In a robot's wrist one shaft runs inside another. This is the outer one: it takes torque from a spur gear at the rear to a mitre gear at the front. 1,500 a year.

Distances are from the wrist centre.
- Mitre gear: 25 mm bore, hub ending at 61.5, pressed on 0.03 mm tight.
- Ball bearings, 25 mm bore: at 62 to 74 and 406 to 418.
- Slit clamp collar, 25 mm bore, 45 mm outside: at 74 to 89. It keeps the shaft from sliding forward through the front ball bearing.
- Spur gear: 25 mm bore, 388 to 406, pressed on.
- Between 274 and 384 it passes through a turning 28 mm bore.
- Inner shaft: 12 mm, up to 5,700 rpm, on two drawn-cup needle bearings of 16 mm outside and 10 mm width. They start at 41.5 and 86.5.
- Thrust bearings, 12 × 21 × 5 mm, bear on both ends, at 41.5 and 418.
- Torque 30 Nm, peak 73 Nm, reversing, at 2,050 rpm. Oil bath.

Every outside seat is 25 mm, so I buy hollow shafting that is already hardened and ground, and saw it 0.5 mm too long. Both ends are then ground square, to 376.5 mm, as they serve as the thrust bearings' faces.

The stock's bore is 15.6 mm. For 55 mm from the front it is ground out for the needle bearings, both in one line. The rear seat is 15.99 mm. The front 20.5 mm are ground to 15.995, because the pressed-on mitre gear will squeeze the shaft there.

The keys are the tight spot. An ordinary key would nearly cut through the wall, so I use flat ones, 8 × 5 × 18 mm, sunk only 3. That leaves 1.5 mm over the needle seat. Even if all the steel above the keyseat's floor were missing, the remaining ring of 19 × 16 mm would see 109 MPa at 73 Nm. The second keyseat lies under the spur gear, centred at 396 mm.

The part in CadQuery (millimetres):

```python
"""Hollow shaft."""

import cadquery as cq

FOREARM_LENGTH = 1200
JOURNAL = 0.01  # interference of a needle bearing's cup in its 16 mm seat: N6
SHIM = 0.5  # picked to leave 0.1 of end play behind a bearing, and to set the backlash behind a mitre gear
WRIST_PLATE_FRONT = 794

NECK_BEARING = 62
KEY_WIDTH, KEY_HEIGHT, KEY_LENGTH, KEY_SUNK = 8, 5, 18, 3  # DIN 6885 A

MITRE_BACK, THRUST_BEARING = 36, (12, 21, 5)
HOLLOW_D = 25
HOLLOW_BORE, HOLLOW_START, HOLLOW_END = 15.6, MITRE_BACK + SHIM + THRUST_BEARING[2], FOREARM_LENGTH - WRIST_PLATE_FRONT + 12
MITRE_KEY_LEVEL = NECK_BEARING - SHIM - KEY_LENGTH / 2
NEEDLE_SPAN = 45
NEEDLE_SEATS = [(16 - JOURNAL / 2, HOLLOW_START, NECK_BEARING), (16 - JOURNAL, NECK_BEARING, HOLLOW_START + NEEDLE_SPAN + 10)]  # diameter, from, to


def rod(d, start, end):
    return cq.Workplane("XY", origin=(0, 0, start)).circle(d / 2).extrude(end - start)


def key_shape(d, level):
    """A key in its seat on a shaft along Z."""
    floor = cq.Plane(origin=(d / 2 - KEY_SUNK, 0, level), xDir=(0, 0, 1), normal=(1, 0, 0))
    return cq.Workplane(floor).slot2D(KEY_LENGTH, KEY_WIDTH).extrude(KEY_HEIGHT)


piece = (
    rod(HOLLOW_D, HOLLOW_START, HOLLOW_END)
    .faces("<Z or >Z")
    .edges()
    .chamfer(0.4)
    .cut(rod(HOLLOW_BORE, HOLLOW_START, HOLLOW_END))
)

for level in (MITRE_KEY_LEVEL, HOLLOW_END - 22):
    piece = piece.cut(key_shape(HOLLOW_D, level))

for seat in NEEDLE_SEATS:
    piece = piece.cut(rod(*seat))

result = piece
```
